A water cannon stands on a pipe flange 229 across, with a 102.3 bore and eight M16 bolts from below on a 190.5 circle; this base joins the two. On top it takes the cannon's swivel: a ring face of 132, a 97.1 socket with an O-ring around its mouth, and twelve M5 screws on a 114 circle. A gear block overhangs the flange from 16 above that ring face, so the flange's nuts must go in from the side. The box round the cannon's pan motor hangs lower: over the two front nuts it starts 5 above the ring face. The waterway above is 86. The jet pushes sideways with 3.6 kN, 277 above the ring face, at up to 12 bar. It stands outdoors; 60 a year.

The screws come first. The jet's 1.0 kN m puts 4M/nD = 2.9 kN on the worst M5, and 12 bar over the seal adds 0.9. Stainless M5 screws bear about 6.4 kN, so twelve are enough, in threads 12.5 deep.

The part is round, so it is turned from thick 6061-T6 tube; a casting would need a pattern for 60 a year. The flange is 24 thick, and the ring face lies 36 above its underside. The gear block is then at 52, and the motor's box at 41. Spot faces of 32, 4 deep, seat washers and nuts, whose tops reach 38 and slide in below both; on the plain flange they would reach 42 and meet the box. The bolts are 65 long and end at 40; the next length, 70, would meet it too.

A spigot of 96.9, 5 high, centres the swivel. The bore narrows from 100 to 86 over 20, so the water meets only a step of about 1 from the pipe. Between flange and ring face the neck widens to 148, which still clears the nuts.

The model, in CadQuery:

```python
"""Monitor base; z = 0 is its underside, and the ring face lies at z = 36."""

import math
import cadquery as cq

PITCH = {3: 0.5, 4: 0.7, 5: 0.8, 6: 1, 8: 1.25, 10: 1.5, 12: 1.75, 16: 2, 20: 2.5}  # ISO 261 coarse threads
MONITOR_FLANGE = 229
MONITOR_PCD = 190.5
MONITOR_HOLE = 19
BASE_T = 24
BASE_H = 36
WATERWAY = 86
SPOT_FACE = (32, 4)
PILOT = 97
PILOT_H = 5
NOSE_D = 132
INLET_PCD = 114
INLET_SCREWS = 12


def tapped_hole(size, depth):
    """Blind tapped hole down from z = 0: the thread at its major diameter, and the core hole three pitches deeper."""
    core = round(size - PITCH[size] + 0.001, 1) / 2
    core_depth = depth + 3 * PITCH[size]
    tip = core / math.tan(math.radians(70))
    return (
        cq.Workplane("XZ")
        .polyline([(0, 0), (size / 2, 0), (size / 2, -depth), (core, -depth), (core, -core_depth), (0, -core_depth - tip)])
        .close()
        .revolve(360, (0, 0, 0), (0, 1, 0))
        .val()
    )


def make_monitor_base():
    flange_r, nose_r, pilot_r = MONITOR_FLANGE / 2, NOSE_D / 2, (PILOT - 0.1) / 2
    top = BASE_H + PILOT_H
    base = (
        cq.Workplane("XZ")
        .polyline([
            (50, 0),
            (flange_r - 1, 0), (flange_r, 1),
            (flange_r, BASE_T - 1.5), (flange_r - 1.5, BASE_T),
            (nose_r + 8, BASE_T), (nose_r, BASE_T + 8),
            (nose_r, BASE_H - 0.5), (nose_r - 0.5, BASE_H),
            (pilot_r, BASE_H),
            (pilot_r, top - 0.5), (pilot_r - 0.5, top),
            (WATERWAY / 2, top), (WATERWAY / 2, 20),
        ])
        .close()
        .revolve(360, (0, 0, 0), (0, 1, 0))
    )
    base = (
        base.copyWorkplane(cq.Workplane("XY", origin=(0, 0, BASE_T)))
        .polarArray(MONITOR_PCD / 2, 22.5, 360, 8)
        .cboreHole(MONITOR_HOLE, *SPOT_FACE)
    )
    screw = tapped_hole(5, 12.5)
    screws = (
        cq.Workplane("XY", origin=(0, 0, BASE_H))
        .polarArray(INLET_PCD / 2, 0, 360, INLET_SCREWS)
        .eachpoint(lambda loc: screw.moved(loc))
    )
    return base.cut(screws)


result = make_monitor_base()
```
